- A pallet stop sticks out sideways from a welded base whose side wall is only 5 mm thick. This part, inside the wall, takes the stop's bending moment.
- Worst case: 1,000 N, 750 mm out from the wall, pushing rearward. The front screws then pull 10.3 kN each.
- Measured from the rear wall's inner face and the floor, four M10 × 30 screws arrive at 12 and 32 mm, 48 and 132 mm high. They have passed 15 mm of plate before they get here.
- A sensor cable's bush, with a 16 mm flange, sits on the inside of the side wall at 24 mm, 90 mm high.
- The floor plate's top is at 34 mm; a deck ledge's underside is at 186 mm.
- The nearest levelling nut stands 36 mm off the side wall.
- Needed: 240 a year.

Fifteen millimetres of each screw is left for thread, so the pad is 15 mm S235, tapped M10 right through. That is 1.5 diameters of engagement for a 10.3 kN pull, and it keeps 21 mm clear of the levelling nut.

In outline it is 120 × 152 mm. The height fills the corner from floor plate to ledge. Welded to the side wall, rear wall and floor plate, it passes the moment into three plates instead of bending the thin wall. The length runs 88 mm forward of the front screws, which spreads the load along the side wall.

A 24 mm hole around the cable's place clears the bush's flange by 4 mm all round. The outline and holes are laser cut, and the four screw holes are then tapped.

The part in build123d (millimetres):

```python
"""Stop pad. Welded into a rear corner between floor plate and ledge; it takes a stop rail's moment.

x runs rearward from the middle of the base, so the rear wall's inner face lies at x = 670; y is the height above the floor, and z the thickness.
"""

from build123d import *

BASE_L = 1350
DECK = 210
WALL_T = 5
DECK_T = 4
INNER_L = BASE_L - 2 * WALL_T
FLOOR_Z = 22
FLOOR_T = 12
LEDGE = 20
STOP_RAIL = (150, 48, 6)
STOP_Z = 90
STOP_Y = BASE_L / 2 - WALL_T - STOP_RAIL[1]
STOP_BOLTS, STOP_PAD = [(z, y) for z in (-42, 42) for y in (16, 36)], (120, 15)  # (up from the rail's middle, behind its back); the pad's length and thickness
SENSOR_EYE = 12


def plate_with(size, thickness, holes, at=(0, 0), radius=0):
    """A flat piece; holes: (points, diameter) or (points, (width, height, corner radius))."""
    with BuildPart() as plate:
        with BuildSketch():
            with Locations(at):
                RectangleRounded(*size, radius) if radius else Rectangle(*size)
            for points, hole in holes:
                with Locations(points):
                    RectangleRounded(*hole, mode=Mode.SUBTRACT) if isinstance(hole, tuple) else Circle(hole / 2, mode=Mode.SUBTRACT)
        extrude(amount=thickness)
    return plate.part


LEDGE_Z = DECK - DECK_T - LEDGE
RAIL_HOLES, RAIL_EYE = [(STOP_Y + y, STOP_Z + z) for z, y in STOP_BOLTS], (STOP_Y + STOP_RAIL[1] / 2, STOP_Z)

low = FLOOR_Z + FLOOR_T

result = plate_with((STOP_PAD[0], LEDGE_Z - low), STOP_PAD[1], [(RAIL_HOLES, 10), ([RAIL_EYE], 2 * SENSOR_EYE)], ((INNER_L - STOP_PAD[0]) / 2, (LEDGE_Z + low) / 2))
```
